- Joins the two fine-focus knobs of a stereo microscope, right through its column, and drives the reduction gears at the right.
- Positions are measured from the column's middle, right positive.
- Bushes: 3.05 mm bores, from -66.5 to -61.5 mm and from 57.2 to 62.2 mm.
- A loose gear with a 3.03 mm bore turns on the shaft from 62.4 to 69.8 mm.
- A pinion with a 2.98 mm bore is pressed on from 70 to 77.4 mm.
- Knobs: 3 mm blind bores from 80 to 96.4 mm on each side, each with an M2.5 set screw at 92 mm. They must come off again for service.
- Torque: 7 N mm from the brake washers. The left knob has 100 divisions, so twist should stay well below the 3.6° of one.
- Light grease, 5 to 40 °C.
- 2,000 needed yearly.

Bushes, loose gear and pressed pinion all suit one diameter, so this is a plain 3 mm rod without steps. Stainless bar is cut to length and ground from 3.1 mm, which gives the running fits and the 0.02 mm press fit in one operation.

The length is 192 mm. Each end stops 0.4 mm short of the bottom of its knob's bore, so the knobs can be set against their brake washers.

Twist matters more than strength. From the left knob's screw to the pinion is 162 mm, and 7 N mm turns that length by 7 x 162 / (7.95 x 77,000) = 0.0019 rad, or 0.1°. That is a small part of a 3.6° division.

The last 8 mm of each end has a flat 0.4 mm deep, with the set screw at its middle. The flat is 2 mm wide, enough for the screw's tip. Any burr the tip raises stays below the round surface, and the knob still pulls off. Both flats face the same way and are milled in one clamping.

The model, in build123d:

```python
"""Fine shaft."""

from build123d import *

SIDES = (1, -1)  # right, left
CUT = Mode.SUBTRACT
FINE_D = 3
FINE_END = 96
FINE_FLAT = 1.1
FINE_FLAT_Z = FINE_END - 8


def block(x0, x1, y0, y1, z0, z1, mode=Mode.ADD):
    with Locations(((x0 + x1) / 2, (y0 + y1) / 2, (z0 + z1) / 2)):
        Box(abs(x1 - x0), abs(y1 - y0), abs(z1 - z0), mode=mode)


with BuildPart() as shaft:
    Cylinder(FINE_D / 2, 2 * FINE_END)
    for s in SIDES:
        block(FINE_FLAT, 2, -2, 2, s * FINE_END, s * FINE_FLAT_Z, CUT)

result = shaft.part
```
